A drone's outer wing panels each plug in on a carbon tube, and a hand-turned M5 screw stops them from sliding off. The tube's wall is only 2 mm thick, too little for a thread. Design the piece inside the tube that the screw bites into.

- Tube: bore 21 mm.
- Screw: it comes in at right angles through a 5.5 mm hole in the tube, 214 mm from the open end, and stops 4.5 mm beyond the tube's centre.
- Whoever fits your part has to push it 214 mm down the bore and turn it until the screw finds its thread, and must be able to pull it back.

In flight almost nothing pulls the panel outward, about 5 N. Vibration at 60 Hz and hundreds of fittings and removals are the real duty. Four per aircraft, so 240 a year.

Hundreds of hand fittings call for a long metal thread. A solid cylinder across the bore gives the most: the screw engages from the plug's edge to 4.5 mm past centre, about 15 mm, or three diameters.

I turn it from 6061, 20.9 mm across, which leaves 0.05 mm all round for adhesive, and 20 mm long, so that it does not tip in the tube. Both rims have a 0.5 mm chamfer. The adhesive alone does not keep it off the carbon: nothing centres the plug, so it can lie against one side of the bore, and bare aluminium corrodes there in the damp. It must therefore be anodised, about 10 µm thick and unsealed, and then bonded clean and dry; only the bore is abraded.

Reaching it is the harder problem. Two M3 threads run lengthwise, 6.3 mm either side of the axis. Threaded rods screwed into them push, pull and twist the plug from the tube's end until the lock screw enters; then the adhesive sets with everything in place. The threads of lock screw and rods get a coat of release wax first: the plug wipes up adhesive on its way down the bore, and a lock screw that is glued in would never let the panel off again.

At 6.3 mm the M3 holes keep 2.3 mm of metal to the M5 thread and about 2.6 mm to the outside.

The model, in OpenSCAD:

```openscad
// Joiner plug.

$fn = 96;

JOINER_BORE = 21;
LOCK_THREAD = 5;
PLUG_L = 20;
PLUG_KEY_X = 6.3;

PLUG_R = JOINER_BORE / 2 - 0.05;
CHAMFER = 0.5;
eps = 0.01;

module plug_body() {
    rotate_extrude()
        polygon([
            [0, -PLUG_L / 2],
            [PLUG_R - CHAMFER, -PLUG_L / 2],
            [PLUG_R, -PLUG_L / 2 + CHAMFER],
            [PLUG_R, PLUG_L / 2 - CHAMFER],
            [PLUG_R - CHAMFER, PLUG_L / 2],
            [0, PLUG_L / 2]
        ]);
}

module plug() {
    difference() {
        plug_body();

        // M5
        rotate([90, 0, 0])
            cylinder(h = 2 * PLUG_R + 2 * eps, r = LOCK_THREAD / 2, center = true);

        // M3, for the rods that push, pull and turn it until the lock screw enters; it is bonded so
        for (x = [-PLUG_KEY_X, PLUG_KEY_X])
            translate([x, 0, 0])
                cylinder(h = PLUG_L + 2 * eps, r = 1.5, center = true);
    }
}

plug();
```
